Rice straw enters a threshing rotor over a ramp that is wider than the round mouth behind it. This part fills one lower corner and guides the straw inward. Positions are from the rotor's axis and the plane of the mouth.

- The side wall stands 370 mm from the axis.
- The ramp lies 335 below the axis at the mouth and 372 below it at 247 ahead of the mouth.
- The mouth is an arc of 330 radius; the grate behind it has a radius of 335.
- The rotor's screw flight sweeps a radius of 300, from 32 ahead of the mouth onward. Keep 20 clear of it.
- Wet, gritty straw slides over the part all day.
- The left and right corners mirror each other; one part should serve both.
- 400 a year.

The straw needs a smooth slope from a square corner to a round mouth. A flat triangle does most of this without a bend: one corner on the ramp where it meets the wall, one on the ramp at the mouth, 100 to the side of the axis, and one on the wall at the mouth, 100 below the axis.

The edge at the mouth passes about 317 from the axis at its nearest. Over some 185 of its length it is inside the 330 mouth, so there straw steps down off the plate and doesn't catch on the grate. Toward its ends it is not: it lies 20 outside the mouth at the ramp and 53 at the wall, and straw can catch on the rim there. A straight edge from ramp to wall can't avoid this, as both lie outside the arc. So the rim must get a lead-in at both ends of the edge: a strip of the same sheet, rolled to the 330 arc and sloping out from it at 45 degrees until it meets ramp, plate and wall. At 32 ahead of the mouth the strip is at a radius of 330 + 32 = 362, well clear of the flight's 300. Where the screw flight begins, the plate is already some 40 clear of it.

It is laser-cut from 2.28 mm mild steel and welded along wall and ramp. Its sides are 368, 367 and 358 long. A flat blank turned over is its own mirror image, so the same part fits the other corner. The points are rounded to 3 mm.

CAD program (build123d, mm):

```python
"""Funnel plate."""

import math
from functools import cache
from build123d import *

def span(middle, size):
    return middle - size / 2, middle + size / 2


WALL = 2.28
X = Vector(1, 0, 0)
Y = Vector(0, 1, 0)
ROTOR = (-460, 1760)
THRESHER_W = 740
CONCAVE_Y = 485
GRATE_L = 234
GRATES = 6
RAMP = [(2258, 1125), (2258, 1388), (2140, 1388), (CONCAVE_Y + GRATES * GRATE_L + 2 + WALL, 1425)]


def spot(axis, at, u, v):
    """The point (u, v) of the plane across an axis: (y, z) across x, (x, z) across y, (x, y) across z."""
    return Vector({"x": (at, u, v), "y": (u, at, v), "z": (u, v, at)}[axis])


def along(point, way, clock=None):
    """The place whose z axis points that way from the point; its x axis lies toward clock."""
    clock = clock or (X if abs(Vector(way).X) < 0.5 else Y)
    clock = Vector(clock) - Vector(way).normalized() * Vector(clock).dot(Vector(way).normalized())
    return Plane(point, x_dir=clock, z_dir=way).location


def outline(points, axis="z", at=0):
    """A sketch through corners (u, v); a third number rounds that corner."""
    corners, runs = [spot(axis, at, *p[:2]) for p in points], []
    for k, (p, corner) in enumerate(zip(points, corners)):
        back, on = (corners[k - 1] - corner).normalized(), (corners[(k + 1) % len(corners)] - corner).normalized()
        radius, half = p[2] if len(p) > 2 else 0, math.radians(back.get_angle(on)) / 2
        crown = corner + (back + on).normalized() * (radius / math.sin(half) - radius) if radius else None
        runs.append((corner + back * (radius / math.tan(half)), crown, corner + on * (radius / math.tan(half))))
    edges = []
    for run, following in zip(runs, runs[1:] + runs[:1]):
        edges += [Edge.make_three_point_arc(*run)] if run[1] is not None else []
        edges += [Edge.make_line(run[2], following[0])] if (run[2] - following[0]).length > 1e-6 else []
    return Face(Wire(edges))


def plate(axis, ends, points, mode=Mode.ADD):
    """Extrudes an outline along an axis, from one end to the other."""
    extrude(outline(points, axis, min(ends)), amount=abs(ends[1] - ends[0]), dir=spot(axis, 1, 0, 0), mode=mode)


def across(side, half):
    """x at that distance to one side of the rotor's axis."""
    return ROTOR[0] + side * half


def inlet_corner(side):
    """The corners of a funnel plate: on the ramp at its end, on the ramp at the wall, and on the wall at the mouth."""
    return [Vector(across(side, half), *p) for half, p in ((100, RAMP[3]), (THRESHER_W / 2, RAMP[2]), (THRESHER_W / 2, (RAMP[3][0], ROTOR[1] - 100)))]


def funnel_place(side):
    a, b, c = inlet_corner(side)
    normal = (b - a).cross(c - a).normalized()
    return along(a + normal * math.copysign(WALL / 2, normal.Z), normal, b - a)


@cache
def make_funnel_plate():
    """Two of these gather the crop from the ramp into the concave.

    Drawn flat: the origin is the corner on the ramp at the mouth, before rounding and at half the thickness; x runs along the ramp to the wall.
    """
    with BuildPart() as piece:
        plate("z", span(0, WALL), [(*tuple((funnel_place(1).inverse() * Pos(p)).position)[:2], 3) for p in inlet_corner(1)])
    return piece.part


result = make_funnel_plate()
```
